In a toy air pump, a long coil spring drives a piston seven times a second. The spring's rear end needs a seat and a guide, and that is your part.

Datum: the inner face of the gearbox's rear wall. The wall is 1.6 thick and has an 8.1 mm hole on the piston's axis. Above and below that axis its inner face leans forward by 0.6 degrees, which comes to 0.08 at 8 mm from the axis; the datum is taken on the axis. The spring is 12 outside and 10 inside, with 20 coils and a free length of 102. At rest it should be 73.4 long, and its other end sits in the piston, 76.4 ahead of the datum. The piston's pocket, 12.6 wide or more, opens 37.4 ahead at rest and 10.6 ahead when it is drawn back. The force goes from 10.6 to 20.6 N.

The coils slide over the guide at every shot, with little grease. One goes in each toy, 100,000 a year.

A spring 102 long on a mean diameter of 11 is more than nine times as long as it is wide, so it would bow sideways and rub when compressed. The piston's pocket supports its front; the guide has to support the rest.

I give it a stem that starts at 9.4 mm and tapers a little, inside the 10 mm coils. It ends 35.4 ahead of the wall, only 2 short of the resting piston, so almost no coil is ever unsupported. When the piston comes back, its pocket passes over stem and spring together. The tip is rounded by 2 mm so that coils don't catch.

A flange, 16 across and 2.9 thick, seats the spring and spreads its 21 N on the wall. An 8 mm plug behind it sits in the wall's hole and centres the part.

Acetal slides well on steel. A 5.6 mm core from the rear leaves a wall of about 1.9, so the stem cools evenly and stays straight.

CAD program (CadQuery, mm):

```python
"""Spring guide. The piston's axis is the x axis, which runs to the rear; the inner face of the gearbox's rear wall is at x = 259.4."""

import math

import cadquery as cq

FINE = 0.6  # degrees: on the stem and its core
CASE_WALL = 1.6
CASE_PLAN = [(139.5, -9), (166, -9), (166, -21.5), (207, -21.5), (207, -12.6), (261, -12.6), (261, 20.2), (248.5, 20.2), (248.5, 38), (139.5, 38)]
GUIDE_X = 256.4

wall = CASE_PLAN[5][0]
flange_end = wall - CASE_WALL - 0.08
slope = math.tan(math.radians(FINE))

# flange, spigot and tapered stem
guide = (
    cq.Workplane("XY")
    .polyline([
        (224, 0),
        (224, 9.4 / 2 - (GUIDE_X - 224) * slope),
        (GUIDE_X, 9.4 / 2),
        (GUIDE_X, 16 / 2),
        (flange_end, 16 / 2),
        (flange_end, 8 / 2),
        (wall, 8 / 2),
        (wall, 0),
    ])
    .close()
    .revolve(360, (0, 0, 0), (1, 0, 0))
    .faces("<X").edges().fillet(2)
)

# tapered core, open to the rear
core = (
    cq.Workplane("XY")
    .polyline([
        (226, 0),
        (226, 5.6 / 2 - (wall - 226) * slope),
        (wall, 5.6 / 2),
        (wall, 0),
    ])
    .close()
    .revolve(360, (0, 0, 0), (1, 0, 0))
)

result = guide.cut(core)
```
